On a toy rover's forearm, a carriage slides about 8 mm to open and close the claw. This bar is its body. Datum: the bar's middle, x forward, y left, z up.

1. The guide's peg, 7.62 mm across and 8.8 mm long, enters along x from the rear; its shoulder bears at x = −24.9.
2. At x = −10, a pin along y joins the push rod. It turns in this bar at 7.35 mm, and its head, 8.2 mm across and 0.5 mm thick, must lie flush in the left face.
3. At x = 10, two 7.62 mm pegs, each 4.9 mm long, enter along y from the two sides to pull the claw links.
4. Push rod force: up to 17 N either way when the motor stalls.
5. Neighbours lie 5.1 mm from the axis on both sides, above and below. Ahead there is room to x = 35.
6. Indoor toy, assembled by hand; 30,000 a year.

The push enters at one cross hole and leaves at the other, so both lie on the bar's centreline, 20 mm apart. The section is 9.8 mm square, which leaves 0.2 mm to each neighbour.

Both cross holes are 7.6 mm right through. The front one takes a 4.9 mm peg from each side, meeting in the middle; the rear one lets the 7.35 mm pin turn, and its 8.4 mm mouth takes the head. A 9 mm deep hole in the rear end takes the guide's 8.8 mm peg and leaves 2.1 mm of wall before the cross hole. The front end repeats it, so the bar works either way round.

It is moulded in ABS, parted at half thickness, with slides for the end holes. The solid middle would sink as it cools, so it is cored from one face down to a 1.6 mm skin. Shallow flutes run along both faces.

CAD program (CadQuery, mm):

```python
"""5-hole cross rod. The origin is the brief's, and so is x; z here is the brief's y (left), and y here points down."""

import cadquery as cq

PITCH = 10
BAR = 9.8
DRAFT = 1
HOLE, MOUTH, MOUTH_DEPTH = 7.6, 8.4, 0.6
SOCKET_DEPTH = 9
HOLE_LAND = 2  # depth from which a pin hole grips


def turned(*points):
    """The solid that an outline of (radius, height) sweeps about z."""
    return cq.Workplane("XZ").polyline(points).close().revolve(360, (0, 0), (0, 1))


HOLE_MOUTH = [(MOUTH / 2 - 0.02, MOUTH_DEPTH), (HOLE / 2 + 0.08, MOUTH_DEPTH), (HOLE / 2 + 0.02, 1), (HOLE / 2, HOLE_LAND)]  # radius and depth


def socket(depth, reach=0.5):
    """A blind pin hole, from its counterbored mouth at z = 0 down to depth."""
    return turned((0, reach), (MOUTH / 2, reach), (MOUTH / 2, 0.1), *[(r, -z) for r, z in HOLE_MOUTH], (HOLE / 2, -depth), (0, -depth))


def pin_hole(thick=BAR):
    """A plain pin hole with a mouth in both faces."""
    half = [(0, thick / 2 + 0.1), (MOUTH / 2, thick / 2 + 0.1), *[(r, thick / 2 - z) for r, z in HOLE_MOUTH]]
    return turned(*[(r, -z) for r, z in half], *half[::-1])


length = 4 * PITCH + BAR

part = cq.Workplane("XY").rect(length, BAR).extrude(BAR / 2, both=True, taper=DRAFT)

end_hole = socket(SOCKET_DEPTH).rotate((0, 0, 0), (0, 1, 0), 90).translate((length / 2, 0, 0))
part = part.cut(end_hole).cut(end_hole.mirror("YZ"))

for x in (-PITCH, PITCH):
    part = part.cut(pin_hole().translate((x, 0, 0)))

# flutes along a cross rod
flutes = (
    cq.Workplane("XY", origin=(0, 0, -BAR / 2))
    .pushPoints([(0, -3.3), (0, 3.3)])
    .rect(length - 2.4, 1.2)
    .extrude(0.6, taper=1.5)
)
part = part.cut(flutes).cut(flutes.mirror("XY"))

# blind coring in the middle
core = turned((0, -BAR / 2), (3.7, -BAR / 2), (3.5, BAR / 2 - 1.6), (0, BAR / 2 - 1.6))
result = part.cut(core)
```
